Four uprights hold the load deck's frame above the floor of a driverless factory cart, at 800 a year. Each stands on a 5 mm steel floor plate whose top is 105 mm above the ground, and meets the underside of a 25 mm wide steel rail at 289 mm. One may have to carry the whole 1,000 N deck load when a box is set down on a corner, and a truck that bumps the deck can push the four sideways with 1,000 N between them.

I saw these from 25 x 25 x 2.5 mm S235 tube, 184 mm long, which is the height from plate to rail. The tube is as wide as the rail, so their side faces line up for welding.

The full 1,000 N on about 210 mm² of steel is 5 MPa. The sideways bump governs: 250 N a post, held at both ends, bends it with 250 × 92 = 23 N m, or about 16 MPa. The section is therefore strong enough by a wide margin, and sharing the rail's tube saves a second stock size.

Both ends are closed by welds. A 3 mm hole at mid-length lets the hot air out, which would otherwise blow through the last seam.

CAD program (CadQuery, mm):

```python
"""Post."""

import cadquery as cq

DECK = 320
DECK_T = 6
UNDER_DECK = DECK - DECK_T
CHASSIS_Z = 100
PLATE = 5
CHASSIS_TOP = CHASSIS_Z + PLATE
TUBE, TUBE_WALL, TUBE_R, VENT = 25, 2.5, 4, 3
RAIL_LOW = UNDER_DECK - TUBE


def tube(length):
    """25 x 25 steel tube along x, about its middle."""
    bore = TUBE - 2 * TUBE_WALL
    inside = cq.Workplane("XY").box(length, bore, bore).edges("|X").fillet(TUBE_R - TUBE_WALL)
    return cq.Workplane("XY").box(length, TUBE, TUBE).edges("|X").fillet(TUBE_R).cut(inside)


POST_L = RAIL_LOW - CHASSIS_TOP

vent = cq.Workplane("XY").circle(VENT / 2).extrude(-TUBE)

result = tube(POST_L).cut(vent)
```
